This piece joins a 1.3 kg servo motor to a gearbox and sets how far the motor's shaft enters the gearbox's hollow input shaft. The gearbox face is 80 mm across with a 50 mm register 3 mm deep; its input shaft starts 5 mm below that face and its bore ends 25 mm below it. The motor has a 49.96 mm pilot 3 mm high, four M4 screws on a 70 mm circle that run through to the gearbox, and an 11 mm shaft 30 mm long whose key lies 14 to 26 mm from the motor's face; splashes reach the joint, and 5,000 are needed a year.

Thickness is the main choice. Below 5 mm the shaft strikes the floor of the bore; above 9 mm part of the key stands outside the input shaft. At 7 mm there are 2 mm to spare both ways.

One side has a 49.96 mm spigot, 2.5 mm high, which stays off the floor of the 3 mm register. The other has a 50 mm register 3.3 mm deep, so the 3 mm pilot doesn't bottom and the outer faces carry the clamping. Both are turned, as their common axis lines up the two shafts.

The outside matches the gearbox's 80 mm, which leaves 2.75 mm of metal outside the four 4.5 mm holes. A 30 mm bore passes the shaft. Stainless 303 stands splashes bare, so no coating comes between the faces that keep the motor square.

CAD program (build123d, mm):

```python
"""Adapter plate. A spacer with a spigot for the B14 register, and a register for the motor's pilot."""

from math import cos, hypot, radians, sin
from build123d import *

LEAD_IN = 0.5
EDGE = 0.3
SLIP = 0.04  # a spigot under its register
CLEARANCE = {2.5: 2.9, 3: 3.5, 4: 4.5, 6: 6.6}
FLANGE_D = 80
REGISTER_D = 50
ADAPTER, ADAPTER_SPIGOT, ADAPTER_BORE = 7, 2.5, 30
PILOT = 3
BOLT_CIRCLE = 70
MOTOR_SCREW = 4


def polar(radius, angle):
    return radius * cos(radians(angle)), radius * sin(radians(angle))


def turned_by(point, angle):
    c, s = polar(1, angle)
    return point[0] * c - point[1] * s, point[0] * s + point[1] * c


def pinwheel(point):
    return [turned_by(point, angle) for angle in range(0, 360, 90)]


BOLT_POINTS = pinwheel(polar(BOLT_CIRCLE / 2, 45))


def chamfered(corners):
    """Corners (diameter, z), (diameter, z, chamfer) or (diameter, z, "R", radius), with each chamfer as its two ends."""
    plain = []
    for k, (d, z, *size) in enumerate(corners):
        if len(size) != 1:
            plain.append((d, z, *size[1:]))
            continue
        for other in (corners[k - 1], corners[(k + 1) % len(corners)]):
            share = size[0] / hypot((other[0] - d) / 2, other[1] - z)
            plain.append((d + (other[0] - d) * share, z + (other[1] - z) * share))
    return plain


def outline(corners):
    """A sketch through corners (x, y) or (x, y, radius)."""
    area = sum(a[0] * b[1] - a[1] * b[0] for a, b in zip(corners, [*corners[1:], corners[0]]))
    with BuildSketch() as sketch:
        Polygon(*[corner[:2] for corner in corners][:: 1 if area > 0 else -1], align=None)
        for radius in sorted({corner[2] for corner in corners if len(corner) > 2}):
            wanted = [Vector(*corner[:2]) for corner in corners if corner[2:] == (radius,)]
            fillet([v for v in sketch.vertices() if any((Vector(v) - w).length < 1e-4 for w in wanted)], radius)
    return sketch.sketch


def half_section(corners):
    """The sketch that is revolved about Z, from corners as for chamfered."""
    return Plane.XZ * outline([(d / 2, *rest) for d, *rest in chamfered(corners)])


ADAPTER_FLOOR = ADAPTER - PILOT - EDGE
ADAPTER_TURNED = [(ADAPTER_BORE, -ADAPTER_SPIGOT), (REGISTER_D - SLIP, -ADAPTER_SPIGOT, LEAD_IN), (REGISTER_D - SLIP, 0), (FLANGE_D, 0, EDGE), (FLANGE_D, ADAPTER, EDGE),
                  (REGISTER_D, ADAPTER, LEAD_IN), (REGISTER_D, ADAPTER_FLOOR), (ADAPTER_BORE, ADAPTER_FLOOR, EDGE)]

with BuildPart() as plate:
    revolve(half_section(ADAPTER_TURNED), Axis.Z)
    with Locations(*BOLT_POINTS):
        Hole(CLEARANCE[MOTOR_SCREW] / 2)

result = plate.part
```
